The two sides of a wheeled trolley are joined by a pair of steel cross tubes. Please design the piece that closes each end of the pair and bolts it to the side beam.

Datum is the middle of the beam's inner face. The beam is 30 mm high there, with its long edges rounded to 3 mm, and runs level. The tubes are 20 mm across with a 1.5 mm wall, centred 40 mm to either side at mid-height, and are welded on. Four M8 bolts come out of the beam at mid-height, 65 and 90 mm to either side, each through a steel sleeve with a 9 mm bore. The nuts go on the tube side and need room for a socket.

When a castor strikes a door sill, the joint sees about 45 N m about the beam's length. The welded assembly is washed and powder coated afterwards. Two a table: 40,000 a year.

Weldable, flat and made 40,000 times a year: that points to a stamping in 4 mm S235, pierced and blanked in one stroke. The plate is 210 x 30 mm, as high as the beam, with 4 mm corners.

The four 9 mm holes match the sleeves in the beam. At each end 10.5 mm of steel remains beyond the hole, the same as above and below it. The inner bolts stand 65 mm out and the tubes end at 50 mm, so a 13 mm nut, 15 mm across its corners, leaves 7.5 mm for weld and socket.

If the joint pries about the lower end of the beam's flat face, 15 - 3 = 12 mm below the bolts, 45 N m gives 45/0.012/4 = about 940 N a bolt, which is little for M8.

Two 6 mm holes open into the tubes, which the plates would otherwise seal, so that washing water and hot air can get out.

The part in CadQuery (millimetres):

```python
"""End plate."""

import cadquery as cq

FRAME_HOLE = 9
BEAM = 30
CROSS_Y = 40
PLATE_L, PLATE_T, PLATE_R, VENT_D = 210, 4, 4, 6
FRAME_BOLT_Y = (65, 90)  # one beside the cross tube, one near the plate's end
FRAME_HOLES_Y = [s * y for s in (1, -1) for y in FRAME_BOLT_Y]

result = (
    cq.Workplane("XY")
    .box(PLATE_L, BEAM, PLATE_T, centered=(True, True, False))
    .edges("|Z")
    .fillet(PLATE_R)
    .faces(">Z")
    .workplane(origin=(0, 0, PLATE_T))
    .pushPoints([(y, 0) for y in FRAME_HOLES_Y])
    .hole(FRAME_HOLE)
    .faces(">Z")
    .workplane(origin=(0, 0, PLATE_T))
    .pushPoints([(s * CROSS_Y, 0) for s in (1, -1)])
    .hole(VENT_D)
)
```
